Inside a robot's hollow forearm an 8 mm bundle of wires twists as the forearm rolls ±170°. It needs one fixed point at the wrist end, and your bracket provides it.

The bracket sits on the forearm's flat side face. Datum: the rear edge of a window in that face, x toward the wrist, y measured from the roll axis, which lies 56 mm below the face. The window spans y = −42 to +25 and is open for 78 mm toward the wrist. A 4 mm motor plate, fitted after the bracket, covers the face from x = 6 onward, for y = 0 to 44; its slots let it shift 1.5 mm either way to tension a belt. A cover boss, 12 mm across, stands at x = −7, y = 0. Behind the window the face is free to x = −25.

Hold the bundle 35 to 50 mm behind the datum, within 20 mm of the roll axis; the hollow is about 80 mm across there. The wires must not chafe. It is dry inside. Quantity: 150 a year.

The bundle lies deep inside but the fixing face is outside, so the bracket is a hook: a foot on the face, a leg down through the window, and a finger running back under the foot. Two 90° bends in 2 mm S235 make it.

The leg has only the 6 mm between window edge and motor plate. In 2 mm sheet it passes with 2.8 mm to the edge and 1.2 mm to the plate. With the plate drawn back its full 1.5 mm, the plate's lower edge misses the round of the bend by only about 0.2 mm. The play of M4 screws in 4.5 mm slots and holes, 0.25 mm at the plate and 0.25 mm at the foot, can use that up, and the plate then strikes the bracket. So both bends must move 0.8 mm toward the screws: the leg then has 2 mm on each side, the plate clears the bend by 0.4 mm even with all that play, and the cable tie sits 44 mm behind the datum. The hook is 56 mm long, so it goes in before the plate: down through the open window, then back. A width of 14 mm, centred at y = 14, clears the boss and the window's end.

The finger's outer side lies about 51 mm below the face, which puts the bundle's centre 14 mm from the roll axis. Two round notches narrow the finger to 10 mm and keep the cable tie 43 mm behind the datum. Two M4 screws, 9 mm apart, stop the foot turning. The piece is tumbled smooth for the wires' sake, then zinc-plated.

The part in CadQuery (millimetres):

```python
"""Wrist tie bracket.

The origin is the screw nearer the wrist, on the forearm's face: x = -7, y = 14 from the brief's datum. z points out of the face.
"""

import math
import cadquery as cq

CLEAR = {3: 3.4, 4: 4.5, 5: 5.5, 6: 6.6, 8: 9, 10: 11, 12: 13.5}


def k_factor(t, r):
    return 0.38 if r <= t else 0.43


def allowance(t, r, angle=90):
    return math.radians(abs(angle)) * (r + k_factor(t, r) * t)


TIE_FINGER_W, TIE_END = 14, 8
t, r = 2, 2
bends = (10, 59)  # x in the flat, all along y
screws = [(0, 0), (-9, 0)]
finger = 42

half = allowance(t, r) / 2
start = screws[-1][0] - 6
bend_x = bends[0] - half
leg_top = -r
leg_bottom = leg_top - (bends[1] - bends[0] - 2 * half)
finger_top = leg_bottom - r
finger_end = bend_x - 10 - finger

# The folded strip, seen from the side
piece = (
    cq.Workplane("XZ")
    .moveTo(start, 0)
    .lineTo(bend_x, 0)
    .tangentArcPoint((bend_x + r, leg_top), relative=False)
    .lineTo(bend_x + r, leg_bottom)
    .tangentArcPoint((bend_x, finger_top), relative=False)
    .lineTo(finger_end, finger_top)
    .lineTo(finger_end, finger_top - t)
    .lineTo(bend_x, finger_top - t)
    .tangentArcPoint((bend_x + r + t, leg_bottom), relative=False)
    .lineTo(bend_x + r + t, leg_top)
    .tangentArcPoint((bend_x, t), relative=False)
    .lineTo(start, t)
    .close()
    .extrude(TIE_FINGER_W / 2, both=True)
)

# Rounded corners at both ends of the strip
piece = piece.edges("|Z").filter(lambda e: e.Length() < 2 * t).fillet(2)

screw_holes = cq.Workplane("XY").pushPoints(screws).circle(CLEAR[4] / 2).extrude(t)

# notches for the cable ties
notches = (
    cq.Workplane("XY", origin=(finger_end + TIE_END, 0, finger_top - t))
    .pushPoints([(0, -(TIE_FINGER_W + 3) / 2), (0, (TIE_FINGER_W + 3) / 2)])
    .circle(3.5)
    .extrude(t)
)

result = piece.cut(screw_holes).cut(notches)
```
